Welding wire comes off a spool 270 mm across and must enter a conduit that leaves backward and 30° upward; this part holds the conduit's insulating M12 inlet, which has a 19 mm thread and a nut. It lies against the inner face of the spool's support plate (7.94 mm thick), where the spool's M12 spindle passes through with 20 mm of thread to spare, and an M6 thread 30 mm straight below the spindle is free for a second screw. Measured outward from that inner face, the winding lies between 27 and 119 mm, and its diameter shrinks from 246 to 105 mm in use. The feeder draws the wire with up to 50 N. Make 400 a year.

The inlet must stand beyond the spool's rim and out in front of its support, so the part is a flat arm with its end bent up. Laser-cut and bent S235, 6.35 mm thick, does this in one piece.

- The spindle's own nut clamps the arm, and one M6 screw stops it turning. Of the 20 mm of thread, plate and nut take 17, so anything much thicker would not fit.
- The inlet's axis passes 80 mm from the spindle. That is a tangent to a part-used winding, between its radii of 52 and 123 mm, so the wire bends little at either extreme.
- The bent leg stands 157 mm along the wire from the spindle. Leg and nut then clear the spool's 135 mm radius.
- The hole is 60 mm out from the support's inner face, within the winding's width.

The wire's 50 N stresses the 50 mm wide leg to about 9 MPa.

The part in build123d (millimetres):

```python
"""Wire guide. The support's inner face lies on z = 6.35, and z points outward, toward the spool; the wire runs into the conduit along +x."""

import math
from typing import NamedTuple
from build123d import *

PITCH = {3: 0.5, 4: 0.7, 5: 0.8, 6: 1, 8: 1.25, 10: 1.5, 12: 1.75, 16: 2, 32: 1.5}
CORE = {3: 2.5, 4: 3.3, 5: 4.2, 6: 5, 8: 6.8, 10: 8.5, 12: 10.2, 16: 14, 32: 30.5}  # tap drills
CLEAR = {3: 3.4, 4: 4.5, 5: 5.5, 6: 6.6, 8: 9, 10: 11, 12: 13.5, 16: 18}
SIDES = {"+X": Plane.YZ, "-X": Plane((0, 0, 0), (0, 1, 0), (-1, 0, 0)), "+Y": Plane((0, 0, 0), (1, 0, 0), (0, 1, 0)),
         "-Y": Plane.XZ, "+Z": Plane.XY, "-Z": Plane((0, 0, 0), (1, 0, 0), (0, 0, -1))}


def sign(side):
    return 1 if side[0] == "+" else -1


def spot(side, level, at=(0, 0)):
    """The point at that level along the side's axis; at gives its other two coordinates, in the order x, y, z."""
    point = list(at)
    point.insert("XYZ".index(side[1]), level)
    return Vector(*point)


def seat(side, level, at=(0, 0), turn=0):
    """A frame on that spot whose z looks out of the side."""
    return Pos(spot(side, level, at)) * SIDES[side].location * Rot(0, 0, turn)


def outline(points, r=0):
    """A face through (u, v) or (u, v, corner radius)."""
    face = Face(Wire.make_polygon([p[:2] for p in points]))
    for p in points:
        if radius := p[2] if len(p) > 2 else r:
            face = face.fillet_2d(radius, [min(face.vertices(), key=lambda v: math.dist((v.X, v.Y), p[:2]))])
    return face if face.normal_at().Z > 0 else -face


def drawn(face, side, level):
    """A face drawn in the side's two coordinates, stood at that level."""
    plane = SIDES[{"X": "+X", "Y": "-Y", "Z": "+Z"}[side[1]]]
    return face.moved(Pos(spot(side, level)) * plane.location)


def rod(side, start, end, d, at=(0, 0), d_end=None):
    """A cylinder or cone along the side's axis, from one level to another."""
    plane = Plane(seat(("+" if end > start else "-") + side[1], start, at))
    return Solid.make_cone(d / 2, d_end / 2, abs(end - start), plane) if d_end else Solid.make_cylinder(d / 2, abs(end - start), plane)


def slab(face, side, start, end):
    return Solid.extrude(drawn(face, side, start), spot(side, end - start))


class Holes(NamedTuple):
    """Holes that start at top. kind: drill, ream or tap (depth is the thread's). sink: a counterbore's diameter, and the level where it starts."""
    name: str
    side: str
    top: float
    points: list
    d: float
    depth: float
    kind: str = "drill"
    sink: tuple = ()

    @property
    def drilled(self):
        return self.depth + (2.5 * PITCH[self.d] if self.kind == "tap" else 0)

    @property
    def threads(self):
        ends = lambda p: {"from": list(spot(self.side, self.top, p)), "to": list(spot(self.side, self.top - sign(self.side) * self.depth, p))}
        return [{"male": False, "d": self.d, "pitch": PITCH[self.d], **ends(p)} for p in self.points]

    def solids(self):
        down = lambda depth: self.top - sign(self.side) * depth
        steps = [(self.top, down(self.depth), self.d)]
        steps += [(down(self.depth), down(self.drilled), CORE[self.d])] if self.kind == "tap" else []
        steps += [(self.sink[1], self.top, self.sink[0])] if self.sink else []
        return [rod(self.side, a, b, d, p) for p in self.points for a, b, d in steps]

    def seats(self, rise=0):
        """Where the screws' heads bear, so far above the holes' mouths."""
        return [seat(self.side, self.top + sign(self.side) * rise, p) for p in self.points]


def cut(*features):
    """Takes the features out of the part that is being built."""
    for feature in features:
        if not isinstance(feature, Holes):
            add(feature.solids(), mode=Mode.SUBTRACT)
    if holes := [s for f in features if isinstance(f, Holes) for s in f.solids()]:
        add(holes, mode=Mode.SUBTRACT)


class Plate(NamedTuple):
    """A laser-cut plate on z = 0. holes and slots are cut with it, drilled ones come later.
    leg: where the plan begins and ends, on x = 0, it is bent up to that height, with the inside radius r."""
    t: float
    plan: list
    holes: list = ()
    drilled: list = ()
    leg: float = 0
    r: float = 0


BRACKET_T = 6.35
BRACKET_R = 9
GUIDE_SPINDLE = (-148, -80)
GUIDE_PIN = (-163, -106)
INLET_Z = 66
INLET_HOLE = Holes("inlet hole", "+X", BRACKET_R + BRACKET_T, [(0, INLET_Z)], 12.5, BRACKET_T)
WIRE_GUIDE = Plate(BRACKET_T, [(0, -25), (-25, -25, 20), (-150, -126, 20), (-186, -116, 14), (-176, -56, 30), (-60, 25, 40), (0, 25)],
                   [Holes("spindle hole", "+Z", BRACKET_T, [GUIDE_SPINDLE], 12.5, BRACKET_T), Holes("screw hole", "+Z", BRACKET_T, [GUIDE_PIN], CLEAR[6], BRACKET_T), INLET_HOLE], [], INLET_Z + 16, BRACKET_R)
p = WIRE_GUIDE

with BuildPart() as part:
    extrude(outline(p.plan), p.t)
    if p.leg:
        side = [(-1, 0), (p.r + p.t, 0, p.r + p.t), (p.r + p.t, p.leg), (p.r, p.leg), (p.r, p.t, p.r), (-1, p.t)]
        add(slab(outline(side), "+Y", p.plan[0][1], p.plan[-1][1]))
    cut(*p.holes, *p.drilled)

result = part.part
```
